A small robot's plastic gearmotor has to hang under a 1.6 mm base plate, and this part joins the two; 4,000 are needed a year. The gearbox has a flat outer face with two 3.2 mm holes through it, one above the other, 17.5 mm apart, centred at shaft height and 20.6 mm behind the shaft. The plate's underside is 12.5 mm above the shaft. Its two 3.2 mm holes lie 2.5 mm out from the gearbox face, 5 mm ahead of and behind the line of the gearbox holes. The wheel's rim turns 8.5 mm out from that face, and bolt heads 2.4 mm high must pass it. The wheel carries up to 3 N, 20.5 mm out from the face, and the motor stalls at 0.08 N m. Teachers will change motors with a screwdriver.

Repeated motor changes call for metal threads, so the block is aluminium 6061-T6. It is sawn from 5 by 15 mm flat bar, and its top is milled square. That needs no tool, which suits 4,000 a year.

The 5 mm thickness puts the plate's screws in the middle of the section, with 1 mm of metal on each side of an M3 thread. With the bolt heads on, 1.1 mm remains to the rim. The 25 mm height centres the gearbox bolts at shaft height and brings the top face up to the plate.

The wheel load tries to tip the block about its outer top edge. The two screws together hold 3 × 15.5 / 2.5 = 19 N, which is little for M3. They enter from above into holes drilled 9 mm and threaded 6 mm. These pass beside the upper cross bolt's hole with 1.9 mm of metal between.

The model, in CadQuery:

```python
"""Motor block. The origin is its middle: at shaft height, 20.6 mm behind the shaft and 2.5 mm out from the gearbox face. x runs along the shaft, z up to the plate."""

import cadquery as cq

M3 = 3
M3_CORE = 2.5
M3_CLEAR = 3.2
BOLT_PITCH = 17.5
BLOCK_T = 5
BLOCK_W = 15
BLOCK_H = 25
BLOCK_PITCH = 10
BLOCK_THREAD = 6
BLOCK_DRILL = 9

block = (
    cq.Workplane("XY")
    .box(BLOCK_T, BLOCK_W, BLOCK_H)
    .faces(">X")
    .workplane(origin=(0, 0, 0))
    .pushPoints([(0, -BOLT_PITCH / 2), (0, BOLT_PITCH / 2)])
    .hole(M3_CLEAR)
    .faces(">Z")
    .workplane(origin=(0, 0, 0))
    .pushPoints([(0, -BLOCK_PITCH / 2), (0, BLOCK_PITCH / 2)])
    .cboreHole(M3_CORE, M3, BLOCK_THREAD, BLOCK_DRILL)
)

result = block
```
